Rear housing of a wheel's gearmotor; 80,000 a year. Datum: output axis, z = 0 at the arm's outer face, outboard positive, x away from the hip, mm.

- Motor: Ø17 × 17, front face z 2.3, boss Ø6, M1.6 screws at y ±5.
- Middle case: joint z 9.3, R19, centring lips R17.1 to 18. Four 2 mm screws from behind, radius 15.8, at 55°, 125°, 235°, 305°.
- Circuit board: R16.6, underside z 8.3.
- Gear at (8.4, 4.3): tip radius 7.2, z 5.5 to 7.8. Its bronze bush, Ø3.02 × 2, starts at z 3.4. Its spindle, Ø1.5, runs through the bush to z 1.3.
- Arm: bore R14.15 behind z 0. An oval plug, 16.2 × 8.6, comes in along x at z −10.5 to x 13 and locks the drive with an M2 screw, undone at rebuilds.
- End cap: z −15.7. Lead Ø2.4 at x −10.1, between the motor's two wires at y ±3.6.
- Wheel: turns round the drum, bore R19.4.

Loads: 0.22 N m, and 20 N on the tyre.

The case holds a gear centre and takes the wheel's load in thin walls, so it is PA6-GF30, moulded in one piece. It has a drum of R19 with walls about 1.9 mm thick, and a tail of R14 that fills the arm's bore with 0.15 mm of play.

The back wall is 2.8 mm thick and steps forward in the middle, where it carries the motor's face at z 2.3. The bush is pressed into the same wall, so the moulding itself sets its distance from the motor.

Three of the four screws have bosses that carry the board. The one at 55° has none: the gear passes 1.4 mm from that screw's centre, and a boss needs 2.1 mm.

A flat oval seat in the tail takes the plug, which stops the drive from turning or sliding in the arm. Behind it a block holds a brass insert for repeated rebuilds. Shallow flutes along the tail let a screwdriver reach the case screws.

The model, in build123d:

```python
"""Drive back."""

import math
from build123d import *

CUT = Mode.SUBTRACT
WALL = 1.6
ROOT_R = 0.5
CLEAR_R = 1.1
HEAD_R = 2.05
BOSS_R = 2.2
SMALL_INSERT = (2, 4)
DRUM_R, DRUM_BORE_R, DRUM_LIP_R = 19, 17, 18
BACK_WALL = 2.8
BOARD_Z = 8.3
BOARD_T = 1
MIDDLE_Z = BOARD_Z + BOARD_T
ROOF_Z = 25.4
CASE_SCREW_R, CASE_SCREW_ANGLES, CASE_SCREW_Z = 15.8, (55, 125, 235, 305), 1.7
MOTOR_R = 8.5
MOTOR_SCREW_Y = 5
MOTOR_SCREW_Z = 1.4
TAIL_R, TAIL_L, DRIVE_MOTOR_Z = 14, 15.7, 2.3  # the wheel drive's boss, and how far its motor stands forward
LEAD_D = 2.4
LEAD_X = -10.1
WIRE_Y = 3.6
DRIVE_STAGE = (0.3, 16, 47)
LEVEL_2 = (5.5, 7.8)
PIN_D, PIN_2_ANGLE = 1.5, 27
BUSH, BUSH_Z = (3, 2), {"servo": 1.1, "drive": 3.4, "front": ROOF_Z}  # oiled bronze, at both ends of the gear's spindle: outside, length
PRESS = 0.02
JOINT_ARCS = ((0, 84), (90, 44), (180, 84), (270, 44))  # lips between the case screws: middle, arc
ARM_SEAM = 13.5
ARM_OUT = 24
OVAL_BORE = (16.4, 8.8)
SOCKET_SEAT = 13
SOCKET_Z = ARM_SEAM - ARM_OUT


def polar(r, angle):
    return r * math.cos(math.radians(angle)), r * math.sin(math.radians(angle))


def centres(stage):
    return stage[0] * (stage[1] + stage[2]) / 2


PIN_2 = polar(centres(DRIVE_STAGE), PIN_2_ANGLE)
CASE_SCREWS = [polar(CASE_SCREW_R, a) for a in CASE_SCREW_ANGLES]
MOTOR_SCREWS = [(0, -MOTOR_SCREW_Y), (0, MOTOR_SCREW_Y)]


def outline(*corners):
    """A polygon; a third number rounds that corner."""
    if sum(a[0] * b[1] - b[0] * a[1] for a, b in zip(corners, corners[1:] + corners[:1])) < 0:
        corners = corners[::-1]
    with BuildSketch() as s:
        Polygon(*[c[:2] for c in corners], align=None)
        for x, y, radius in (c for c in corners if len(c) == 3):
            fillet(s.vertices().sort_by_distance((x, y, 0))[0], radius)
    return s.sketch


def oval(w, h, at=(0, 0)):
    with BuildSketch() as s, Locations(at):
        SlotOverall(max(w, h), min(w, h), rotation=90 * (h > w))
    return s.sketch


def sector(r0, r1, middle, arc):
    a, b = middle - arc / 2, middle + arc / 2
    with BuildSketch() as s:
        with BuildLine():
            Line(polar(r0, a), polar(r1, a))
            ThreePointArc(polar(r1, a), polar(r1, middle), polar(r1, b))
            Line(polar(r1, b), polar(r0, b))
            ThreePointArc(polar(r0, b), polar(r0, middle), polar(r0, a))
        make_face()
    return s.sketch


def prism(sketch, z0, z1, draft=0, on=Plane.XY):
    """The sketch, drawn at z0 above the plane, carried to z1; it narrows on the way by the draft."""
    face = Pos(0, 0, z0) * sketch.face()
    face = on * (face if face.normal_at().Z * (z1 - z0) > 0 else -face)
    way = face.normal_at() * abs(z1 - z0)
    return Solid.extrude_taper(face, way, draft) if draft else Solid.extrude(face, way)


def pad(sketch, z0, z1, draft=0, on=Plane.XY, mode=Mode.ADD):
    add(prism(sketch, z0, z1, draft, on), mode=mode)


def pocket(sketch, z0, z1, draft=0, on=Plane.XY):
    pad(sketch, z0, z1, draft, on, CUT)


def posts(places, r, z0, z1, draft=0, on=Plane.XY, mode=Mode.ADD):
    """Round bosses of radius r at z0 that narrow toward z1."""
    r1, h = r - abs(z1 - z0) * math.tan(math.radians(draft)), abs(z1 - z0)
    planes = [Plane((x, y, z0), x_dir=(1, 0, 0), z_dir=(0, 0, z1 - z0)) for x, y in places]
    add([on.location * (Solid.make_cone(r, r1, h, p) if draft else Solid.make_cylinder(r, h, p)) for p in planes], mode=mode)


def holes(places, r, z0, z1, draft=0, on=Plane.XY):
    posts(places, r, z0, z1, draft, on, CUT)


def turn(*corners, mode=Mode.ADD):
    """A profile of (radius, z) corners, revolved about Z."""
    revolve(Plane.XZ * outline(*corners), Axis.Z, mode=mode)


AXIS = [(0, 0)]
SIDE = Plane.YZ  # the sketch's x runs along y, its y along z; offsets go toward +x, away from the hip


def joint_lips(z0, z1, grow=0.0, mode=Mode.ADD):
    """Lips that centre and clock one case part on the next, or the rebates for them."""
    for middle, arc in JOINT_ARCS:
        pad(sector(DRUM_BORE_R + 0.1 - 8 * grow, DRUM_LIP_R + grow, middle, arc + 8 * grow), z0, z1, mode=mode)


def back_case(motor_z):
    """The drum's back with the motor's seat at motor_z."""
    turn((0, 0), (DRUM_R - 0.15, 0, 0.5), (DRUM_R, MIDDLE_Z), (DRUM_BORE_R + 0.1, MIDDLE_Z), (DRUM_BORE_R, BACK_WALL, ROOT_R), (0, BACK_WALL))
    posts(CASE_SCREWS[1:], BOSS_R - 0.1, BACK_WALL, BOARD_Z, 0.6)
    joint_lips(BOARD_Z - 0.3, MIDDLE_Z, 0.05, CUT)
    if motor_z:
        posts(AXIS, TAIL_R - 0.2, BACK_WALL, BACK_WALL + motor_z)
        holes(AXIS, TAIL_R - WALL - 0.1, 0, motor_z, 0.6)
    holes(CASE_SCREWS, HEAD_R, 0, CASE_SCREW_Z)
    holes(CASE_SCREWS, CLEAR_R + 0.05, BOARD_Z, CASE_SCREW_Z, 0.6)
    holes(AXIS, 3.03, 0, BOARD_Z)
    holes(MOTOR_SCREWS, 0.9, 0, BOARD_Z)
    pocket(oval(3.4, 2 * MOTOR_SCREW_Y + 3.4), motor_z + MOTOR_SCREW_Z, BOARD_Z)
    pocket(oval(LEAD_D + 0.4, 2 * WIRE_Y + LEAD_D, at=(LEAD_X, 0)), 0, BOARD_Z)


def bush_seat(z0, z1):
    """For the gear's bush, with a lead-in at z0."""
    r, way = (BUSH[0] - PRESS) / 2, math.copysign(1, z1 - z0)
    holes([PIN_2], r, z0, z1)
    holes([PIN_2], r + 0.2, z0, z0 + way * 0.3, 45)


with BuildPart() as case:
    back_case(DRIVE_MOTOR_Z)
    turn((TAIL_R - WALL - 0.1, 0), (TAIL_R, 0), (TAIL_R - 0.16, -TAIL_L), (TAIL_R - WALL + 0.06, -TAIL_L))
    holes(CASE_SCREWS, HEAD_R + 0.2, -TAIL_L, 0, 0.6)  # flutes for the driver
    pad(outline((MOTOR_R + 0.1, -2.9), (SOCKET_SEAT, -2.9), (SOCKET_SEAT, 2.9), (MOTOR_R + 0.1, 2.9)), DRIVE_MOTOR_Z, SOCKET_Z - 2.9, 0.6)  # for the insert of the oval plug's screw
    pocket(oval(*OVAL_BORE, at=(0, SOCKET_Z)), TAIL_R + 1, SOCKET_SEAT, on=SIDE)
    holes([(0, SOCKET_Z)], SMALL_INSERT[0] / 2 + 0.5, TAIL_R, MOTOR_R - 0.5, on=SIDE)
    posts([PIN_2], 2.6, BACK_WALL, LEVEL_2[0] - 0.1)
    bush_seat(BUSH_Z["drive"] + BUSH[1], BUSH_Z["drive"])
    holes([PIN_2], PIN_D / 2 + 0.25, BUSH_Z["drive"], DRIVE_MOTOR_Z)

result = case.part
```
